Back half of a toy robot's body, 100,000 a year, for indoor use by children from three. Measured in mm: x from the middle plane, y back from the seam, z above the floor.

- Front half: ST2.2 screws at (±15, 114), (±23, 86.4), (±5.5, 58.3).
- Three LR6 cells, 14.5 x 50.5, with 0.5 thick contact plates, 0.7 high contact pips and springs 4 long when fitted. A reversed cell must not connect.
- Door: underside y = 27, 56.8 wide, z 71.5 to 117.4; hooks at x = ±13 reach 1.3 below it; an ear 7.6 wide on its upper edge carries an M2 screw at z = 119.8, nut 4 across flats.
- Switch 12.7 x 6.9 x 8, face at y = 27, z = 66.
- Linkage frame: back face y = -5.3, screws at x = 0, z = 73.5 and 112.5.
- Arms: 8 mm shafts with 6.5 mm cranks at z = 112; as they turn, they leave a radius of 10.8 free round x = ±33, but for an 11.2 mm collar round each shaft, from x = ±37.4 outward.
- Legs: 12.4 mm collars at z = 66, x = ±20; 4 mm pin at y = 12. The thighs, from x = ±20.3 outward, up to z = 75.5 and back to y = 13.4, swing 12° each way about the collars.
- Head, its wall from z = 124.5 to 126.1 on the middle line and about 0.5 higher at the neck's edge, closes round an oval neck, 22 x 15, and must not lift off.

This part carries the cells, the switch and the whole leg linkage, so I mould it in one piece of ABS with 1.6 mm walls. The cells lie across the back at 14.7 mm pitch, with 55 mm between the contact plates. Lips stand 1 mm in front of the plates. A cell's nub passes between them to the 0.7 mm pip, but the flat end of a reversed cell stops on the lips.

The door nut goes in from inside, into a hexagonal seat with six crush ribs 3.6 mm across, so it stays put when the screw is out. The hole above it is a slot, because the door slides 1.6 mm to leave its hooks while the screw's tip is still inside.

Two posts carry the linkage frame. Two ribs beside each shoulder keep the arm's crank where the linkage finds it during assembly. In the tool the cavity forms the bay, the core the inside, and one forked slide the hook slots. The walls beside and above the thighs have the core on both sides, so their two faces lean 0.6° each, 1.2° apart, and the wall grows from 1.64 mm at the seam to 1.89 mm at 12 mm depth. With parallel faces the inner one would lean the wrong way, an undercut of 0.13 mm in 12 mm of depth.

CAD program (CadQuery, mm):

```python
"""Torso rear."""

import math
import cadquery as cq

X, Y, Z = cq.Vector(1, 0, 0), cq.Vector(0, 1, 0), cq.Vector(0, 0, 1)
SIDES = (-1, 1)  # left and right as one faces the robot
WALL = 1.6
RIB = 1.3
DRAFT = 1
FINE_DRAFT = 0.6  # on bosses, ribs and bores
SLOPE = math.tan(math.radians(DRAFT))
OVERRUN = 1  # of a half skin past its seam, which is the plane y = 0
PILOT, CLEARANCE = 1.7, 2.5
BOSS_D, WELL_D, WELL_BOSS_D = 4.4, 4.7, 7
SPIGOT_D, SPIGOT_H = 3.8, 1
SCREW_SEAT = SPIGOT_H + WALL
DOOR_SCREW_D = 2
NUT_FLATS, NUT_H, NUT_FLOOR, NUT_BOSS_D = 4, 1.6, 2.4, 7.4
NUT_GRIP, NUT_RIB_W, NUT_RAMP = 3.6, 0.6, 0.8  # crush ribs: they grip every nut from 3.82 to 4 across its flats
NECK_W, NECK_DEPTH, NECK_FLANGE, NECK_FLANGE_Z = 22, 15, 1.8, 127
TORSO_ROWS = ((52, -9, 9, 6, 7), (54, -17, 17, 13, 14), (59, -24, 24, 19.5, 18.5), (67, -30, 30, 24.5, 20.5), (78, -33.5, 33.5, 27, 21.5), (90, -34.5, 34.5, 28, 22),
              (103, -34, 34, 27.5, 22), (114, -32, 32, 24.5, 20), (120, -29.5, 29.5, 20.3, 17), (123.3, -25.5, 25.5, 15.8, 14), (124.8, -19, 19, 11.5, 11))
TORSO_FULL = 3
TORSO_SCREWS = [(s * x, z) for x, z in ((15, 114), (23, 86.4), (5.5, 58.3)) for s in SIDES]
SHOULDER_X, SHOULDER_Z, SHOULDER_R = 33, 112, 10.5
HIP_NOTCH_X, HIP_NOTCH_Z, HIP_NOTCH_R = 19.8, 76.7, 10
AA_L = 50.3
AA_PITCH = 14.7
BAY_Y, BAY_Z = 19.5, 93.7
PACK_W, PACK_Y, PACK_Z, PACK_R, DOOR_W = 60.6, 28.6, (69.7, 117.9), 3, 56.8
PLATE_T, PLATE_LIP, TAB_W, TAB_OUT = 0.5, 1, 2.4, 1.4
PIP_H = 0.7
AA_PLATE = 10
AA_TAB_SHIFT = 2.4
SPRING_FITTED = 4
DOOR_SCREW_Z = 119.8
HOOK_X = 13
HOOK_W = 6
HOOK_L = 1.4
DOOR_SLIDE = HOOK_L + 0.2
SWITCH_Z, SWITCH_Y = 66, PACK_Y - WALL
SWITCH_L, SWITCH_W, SWITCH_H, SWITCH_LEVER, SWITCH_TRAVEL = 12.7, 6.9, 8, (4, 3, 4), 4  # the lever: along, across, high
HIP_Z = 66
BAR_SPACING = 12
HIP_SWING = 12
HIP_PIN_D = 4
PIN_D = 3
FORK_R = 10
HIP_COLLAR_D = 12.4
SLIDER_TRAVEL = FORK_R * math.tan(math.radians(HIP_SWING))
FRAME_Y = -5.3
FRAME_SCREWS = (73.5, 112.5)
HUB_X = 23.6
HUB_D = 8
CRANK_T, CRANK_R, ARM_COLLAR_D = 2.2, 6.5, 11.2


def pairwise(line):
    return list(zip(line, line[1:]))


def running(steps):
    """The distance from the start to each end of the steps."""
    run = [0]
    for step in steps:
        run.append(run[-1] + step)
    return run


def passed(run, s):
    """How many places of the run lie at or before s."""
    return sum(r <= s for r in run)


def flowing(rows, count=300):
    """Close rows on curves that pass through the given ones and never overshoot them."""
    steps = [math.hypot(b[0] - a[0], max(abs(v - u) for u, v in zip(a[1:], b[1:]))) for a, b in pairwise(rows)]
    rates = [[(v - u) / h for u, v in zip(a, b)] for (a, b), h in zip(pairwise(rows), steps)]
    slopes = [rates[0], *([2 * p * q / (p + q) if p * q > 0 else 0 for p, q in zip(a, b)] for a, b in pairwise(rates)), rates[-1]]
    run, out = running(steps), []
    for i in range(count + 1):
        s = run[-1] * i / count
        k = min(passed(run, s), len(steps)) - 1
        t, h = (s - run[k]) / steps[k], steps[k]
        out.append([(1 + 2 * t) * (1 - t) ** 2 * a + t * (1 - t) ** 2 * h * p + t * t * (3 - 2 * t) * b + t * t * (t - 1) * h * q
                    for a, b, p, q in zip(rows[k], rows[k + 1], slopes[k], slopes[k + 1])])
    return out


def row_at(rows, place, inset):
    """The row at a place of the surface that lies inset under the skin."""
    line = flowing(rows)
    if not inset:
        a, b = next(((a, b) for a, b in pairwise(line) if place <= b[0]), line[-2:])
        return [u + (v - u) * (place - a[0]) / (b[0] - a[0]) for u, v in zip(a, b)]
    near = [(r, math.sqrt(max(inset ** 2 - (r[0] - place) ** 2, 0))) for r in line if abs(r[0] - place) <= inset + 1e-6]
    return [place, -min(-r[1] - d for r, d in near), *(min(r[i] - d for r, d in near) for i in (2, 3, 4))]


def arch(row, full, start=0.0, lean=0.0, tilt=0.0):
    """Half a section, behind the seam. full: 2 is an ellipse, 4 nearly square."""
    z, x0, x1 = row[:3]
    depth, half = row[4] - start, (x1 - x0) / 2
    fine = []
    for k in range(201):
        c, rise = math.cos(k * math.pi / 200), math.sin(k * math.pi / 200) ** (2 / full) * depth if 0 < k < 200 else 0
        fine.append(cq.Vector((x0 + x1) / 2 + (half - lean * rise) * math.copysign(abs(c) ** (2 / full), c), start + rise, z - tilt * (start + rise)))
    run = running([(b - a).Length for a, b in pairwise(fine)])
    points = [fine[0]]
    for k in range(1, 12):
        s = run[-1] * k / 12
        i = passed(run, s) - 1
        points.append(fine[i] + (fine[i + 1] - fine[i]) * ((s - run[i]) / (run[i + 1] - run[i])))
    points.append(fine[-1])
    ends = [cq.Vector(-lean, out, -tilt * out).normalized() * (run[-1] / 12) for out in (1, -1)]
    return cq.Edge.makeSpline(points, tangents=ends, parameters=[float(k) for k in range(13)], scale=False)


def levels(rows, inset, count):
    """Rows at even steps along the surface; a loft through uneven sections would bulge."""
    first, last = rows[0][0], rows[-1][0]
    places = [first + inset + (r[0] - first) * (1 - 2 * inset / (last - first)) for r in flowing(rows)]
    return [row_at(rows, places[round(k * (len(places) - 1) / (count - 1))], inset) for k in range(count)]


def half_skin(rows, full, inset=0.0, count=21):
    """The solid behind the seam, drafted from the seam; it runs OVERRUN past the seam."""
    wires, middle, half = [], (rows[0][0] + rows[-1][0]) / 2, (rows[-1][0] - rows[0][0]) / 2
    for row in levels(rows, inset, count):
        edge = arch(row, full, -OVERRUN, SLOPE, SLOPE * (row[0] - middle) / half)
        wires.append(cq.Wire.assembleEdges([edge, cq.Edge.makeLine(edge.endPoint(), edge.startPoint())]))
    return cq.Solid.makeLoft(wires)


def post(start, way, length, d, draft=FINE_DRAFT):
    """A round boss, pin or hole: d across where it starts, widening by the draft on its way."""
    start = cq.Vector(*start)
    if not draft:
        return cq.Solid.makeCylinder(d / 2, length, start, way)
    return cq.Solid.makeCone(d / 2, d / 2 + length * math.tan(math.radians(draft)), length, start, way)


def pilot(start, way, depth):
    """The hole that a screw cuts its thread in."""
    return post(start, way, depth, PILOT + 0.05, -FINE_DRAFT)


def slab(xs, ys, zs, way, draft=FINE_DRAFT):
    """A rib or pocket between three pairs of limits, narrowing by the draft along way."""
    way = way.toTuple()
    spans, axis = [sorted(s) for s in (xs, ys, zs)], [round(abs(v)) for v in way].index(1)
    start, end = spans.pop(axis)[::round(sum(way))]
    wires = []
    for place, less in ((start, 0), (end, abs(end - start) * math.tan(math.radians(draft)))):
        (a, b), (c, d) = ((low + less, high - less) for low, high in spans)
        points = [cq.Vector(*p[:axis], place, *p[axis:]) for p in ((a, c), (b, c), (b, d), (a, d))]
        wires.append(cq.Wire.makePolygon(points, close=True))
    return cq.Solid.makeLoft(wires, True)


def both(size, middle=0.0):
    return middle - size / 2, middle + size / 2


def group(shapes):
    """Several solids for one cut or union."""
    return cq.Workplane().newObject(list(shapes))


def screw_bosses(places):
    """Wells in a rear shell; they run from the seam into the wall."""
    return [post((x, -2, z), Y, 45, WELL_BOSS_D) for x, z in places]


def screw_wells(places):
    return [post((x, SCREW_SEAT, z), Y, 45, WELL_D) for x, z in places]


def neck_oval(z0, z1, grow=0.0):
    return cq.Workplane("XY", origin=(0, 0, z0)).ellipse(NECK_W / 2 + grow, NECK_DEPTH / 2 + grow).extrude(z1 - z0).val()


AA_BAY = dict(cells=3, pitch=AA_PITCH, reach=(AA_L + SPRING_FITTED + PIP_H) / 2, depth=PACK_Y - WALL - BAY_Y, plate=AA_PLATE, shift=AA_TAB_SHIFT,
              ends=((-1, -1), (1, 1)), bridges=((1, -0.5), (-1, 0.5)))  # end of the bay, and place in pitches
AA_PLACE = cq.Location(cq.Vector(0, BAY_Y, BAY_Z))


def bay_tub(bay, wall=0.0):
    """The room for the cells, or with a wall the outside of the bay."""
    radius, length = bay["pitch"] / 2, bay["reach"] + (PLATE_T + wall if wall else -PLATE_LIP)
    tub = slab(both(2 * length), (-radius - wall, bay["depth"] + 2), both(bay["cells"] * bay["pitch"] + 0.3 + 2 * wall), -Y)
    return cq.Workplane(obj=tub).edges("|X").edges("<Y").fillet(radius - 0.6 + wall).val()


def tab_holes(bay):
    """A way through the floor for each solder tab."""
    ys = (0.1 - bay["plate"] / 2, tab_tip(bay) + TAB_OUT - 0.3)
    return [slab((end * (bay["reach"] - 0.7), end * (bay["reach"] + PLATE_T + 0.01)), ys, both(TAB_W + 0.6, place * bay["pitch"] - end * bay["shift"]), -Y)
            for end, place in bay["ends"]]


def bay_slots(bay):
    """For each contact plate a niche, and below it a slot behind two lips."""
    reach, foot, cuts = bay["reach"], -bay["plate"] / 2, tab_holes(bay)
    for (end, place), length in [(e, bay["plate"]) for e in bay["ends"]] + [(b, bay["plate"] + bay["pitch"]) for b in bay["bridges"]]:
        for inner, outer, ys, width in ((2, 0.2, (0.5, bay["depth"] + 1), 0.5), (0.1, 0.12, (foot, 0.6), 0.3), (2, -0.2, (foot, 0.6), -1.8)):
            cuts.append(slab((end * (reach - inner), end * (reach + PLATE_T + outer)), ys, both(length + width, place * bay["pitch"]), -Y))
    return cuts


def tab_tip(bay):
    return -bay["pitch"] / 2 - WALL - TAB_OUT


def nut_pocket(under, z, length):
    """From inside the shell: a way in for a door's nut, and its seat behind a floor."""
    corners = 1 / math.cos(math.radians(30))  # width over the corners of a hexagon 1 across its flats
    return (
        cq.Workplane("XZ", origin=(0, under - NUT_FLOOR, z))
        .polygon(6, NUT_FLATS * corners)
        .workplane(offset=NUT_H + 0.2)
        .polygon(6, NUT_FLATS * corners)
        .workplane(offset=NUT_RAMP - 0.2)
        .polygon(6, (NUT_FLATS + 0.2) * corners)
        .workplane(offset=length - NUT_H - NUT_RAMP)
        .polygon(6, (NUT_FLATS + 0.2 + 2 * length * SLOPE) * corners)
        .loft(ruled=True)
        .val()
    )


def nut_ribs(under, z):
    """A crush rib with a ramp on each flat of the seat: the nut stays there when the screw is out, and when its tip is pushed in again."""
    crest, root, floor = NUT_GRIP / 2, NUT_FLATS / 2 + 0.2, under - NUT_FLOOR
    section = [(floor - back, z + r) for r, back in ((crest, 0), (crest, NUT_H), (root, NUT_H + NUT_RAMP), (root, 0))]
    rib = cq.Workplane("YZ").polyline(section).close().extrude(NUT_RIB_W / 2, both=True).val()
    return [rib.rotate(cq.Vector(0, 0, z), cq.Vector(0, 1, z), 60 * k) for k in range(6)]


def screw_slot(under, z):
    """Through the floor over a nut: the tip of the undone screw moves in it while the door slides off its hooks."""
    width = DOOR_SCREW_D + 0.3
    return cq.Workplane("XZ", origin=(0, under, z + DOOR_SLIDE / 2)).slot2D(DOOR_SLIDE + width, width, 90).extrude(NUT_FLOOR).val()


DOOR_EDGE = BAY_Z - 1.5 * AA_PITCH - 0.1
HUB_RIB_X = HUB_X + CRANK_T + 0.2
BAY_FLOOR_Y = BAY_Y - AA_PITCH / 2
CRANK_W = PIN_D + 2


def hip_notch(side, grow=0.0):
    """Room for a thigh, drawn from the seam."""
    lean = 1 if grow else -1  # the core is on both sides of the rear wall, which thickens from the seam
    length = BAY_Y + 2
    near, far = (
        cq.Sketch().rect(40 + 2 * more, 40 + 2 * more).vertices().fillet(HIP_NOTCH_R + more)
        for more in (grow, grow + lean * length * math.tan(math.radians(FINE_DRAFT)))
    )
    notch = (
        cq.Workplane("XZ", origin=(side * (HIP_NOTCH_X + 20), -2, HIP_NOTCH_Z - 20))
        .placeSketch(near, far.moved(cq.Location(cq.Vector(0, 0, -length))))
        .loft(ruled=True)
        .val()
    )
    return notch if grow else notch.cut(bay_tub(AA_BAY, WALL).moved(AA_PLACE))


def shoulder_balls(inset):
    return [cq.Workplane(cq.Plane((s * SHOULDER_X, 0, SHOULDER_Z), (0, 0, -1), (s, 0, 0))).sphere(SHOULDER_R - inset).val() for s in SIDES]


def neck(inset):
    top = NECK_FLANGE_Z + WALL
    return neck_oval(TORSO_ROWS[-1][0] - 3, top + (2 if inset else 0), -inset)


def battery_pack():
    pack = slab(both(PACK_W), (2, PACK_Y), PACK_Z, Y, DRAFT)
    return cq.Workplane(obj=pack).edges().filter(lambda e: abs(e.tangentAt(0).y) > 0.9).fillet(PACK_R).val()


def torso_body(inset=0.0, extras=()):
    body = half_skin(TORSO_ROWS, TORSO_FULL, inset).fuse(*shoulder_balls(inset), neck(inset), *extras)
    return body.cut(*[hip_notch(s, inset) for s in SIDES])


def torso_openings():
    """Where the arms and the hips pass through the seam."""
    holes = [post((s * (HUB_RIB_X - 0.5), 0, SHOULDER_Z), X * s, 3, HUB_D + 0.3, 0) for s in SIDES]
    holes += [post((s * (SHOULDER_X + 6), 0, SHOULDER_Z), X * s, 6, ARM_COLLAR_D + 0.3, 0) for s in SIDES]
    hip = HIP_COLLAR_D + 0.3
    ways = ((BAR_SPACING - 4, hip + 0.4, 8), (BAR_SPACING + HIP_PIN_D / 2 + 0.1, HIP_PIN_D + 0.45, FINE_DRAFT))  # for collar and wires; a seat for the bar pin
    return holes + [slab((s * (HIP_NOTCH_X - 3), s * (HIP_NOTCH_X + 3.5)), (-1, y), both(height, HIP_Z), Y, draft)
                    for s in SIDES for y, height, draft in ways]


def torso_shell(extras, ribs):
    bearings = [slab((s * (HUB_RIB_X - 0.25), s * (HUB_RIB_X + RIB + 0.25)), (24, -2), (SHOULDER_Z - 6.5, SHOULDER_Z + 14), -Y) for s in SIDES]
    flange = neck_oval(NECK_FLANGE_Z, NECK_FLANGE_Z + WALL, NECK_FLANGE)
    behind_seam = cq.Workplane().box(200, 100, 200, centered=(True, False, False))
    core = torso_body(WALL).cut(*screw_bosses(TORSO_SCREWS), *bearings, *ribs)
    return cq.Workplane(obj=torso_body(0, (flange, *extras))).intersect(behind_seam).cut(group([core])).cut(group(torso_openings()))


def hook_slots():
    return [slab(both(HOOK_W + 0.8, s * HOOK_X), (PACK_Y - WALL - 1.8, PACK_Y - WALL - 0.15), (PACK_Z[0] - 1, DOOR_EDGE + 0.4), Z) for s in SIDES]


def switch_room():
    return slab(both(SWITCH_L + 0.25), (SWITCH_Y - SWITCH_H - 3, SWITCH_Y), both(SWITCH_W + 0.25, SWITCH_Z), Y)


under = PACK_Y - WALL
housing = slab(both(SWITCH_L + 2 * WALL + 0.4), (SWITCH_Y - SWITCH_H - 3, SWITCH_Y + WALL), (SWITCH_Z - SWITCH_W / 2 - WALL, PACK_Z[0] + 1), Y)
door_boss = post((0, under, DOOR_SCREW_Z), -Y, 16, NUT_BOSS_D)
posts = [post((0, FRAME_Y, z), Y, 24, BOSS_D) for z in FRAME_SCREWS]
swing = SLIDER_TRAVEL + CRANK_W / 2 + 0.5  # between these ribs a crank lies where its slider's fork finds it
crank_ribs = [slab((s * (HUB_X + 0.1), s * (HUB_RIB_X + 0.5)), (BAY_Y, CRANK_R / 2), both(WALL + 0.2, SHOULDER_Z + t * (swing + WALL / 2)), -Y)
              for s in SIDES for t in SIDES]

shell = torso_shell([battery_pack(), housing, door_boss], [bay_tub(AA_BAY, WALL).moved(AA_PLACE), *crank_ribs])
shell = shell.union(group(posts))
shell = shell.cut(group(tool.moved(AA_PLACE) for tool in (bay_tub(AA_BAY), *bay_slots(AA_BAY))))
shell = shell.union(group(slab(both(28), (BAY_FLOOR_Y - 0.2, BAY_FLOOR_Y + 3.5), both(RIB, BAY_Z + s * AA_PITCH / 2), Y) for s in SIDES))  # part the cells

# rebate for the door, open at the top
rebate = (
    cq.Workplane()
    .box(DOOR_W + 0.3, 3, 60, centered=(True, False, False))
    .edges("|Y")
    .fillet(PACK_R - 0.9)
    .translate((0, under, DOOR_EDGE - 0.1))
)
shell = shell.cut(rebate).cut(group(hook_slots()))

# a socket and the well behind for each screw
sockets = [post((x, SPIGOT_H, z), -Y, SPIGOT_H + 0.5, SPIGOT_D + 0.2, 4) for x, z in TORSO_SCREWS]
shell = shell.cut(group(sockets + screw_wells(TORSO_SCREWS)))
shell = shell.cut(group(post((x, 0, z), Y, SCREW_SEAT + 1, CLEARANCE, 0) for x, z in TORSO_SCREWS))

lever_slot = slab(both(SWITCH_LEVER[0] + SWITCH_TRAVEL + 1), (SWITCH_Y - 1, SWITCH_Y + 3), both(SWITCH_LEVER[1] + 1, SWITCH_Z), Y, 0)
shell = shell.cut(group([switch_room()])).cut(group([lever_slot]))
shell = shell.cut(group(pilot((0, FRAME_Y, z), Y, 14) for z in FRAME_SCREWS))
shell = shell.cut(group([nut_pocket(under, DOOR_SCREW_Z, 15), screw_slot(under, DOOR_SCREW_Z)]))
shell = shell.union(group(nut_ribs(under, DOOR_SCREW_Z)))

result = shell
```
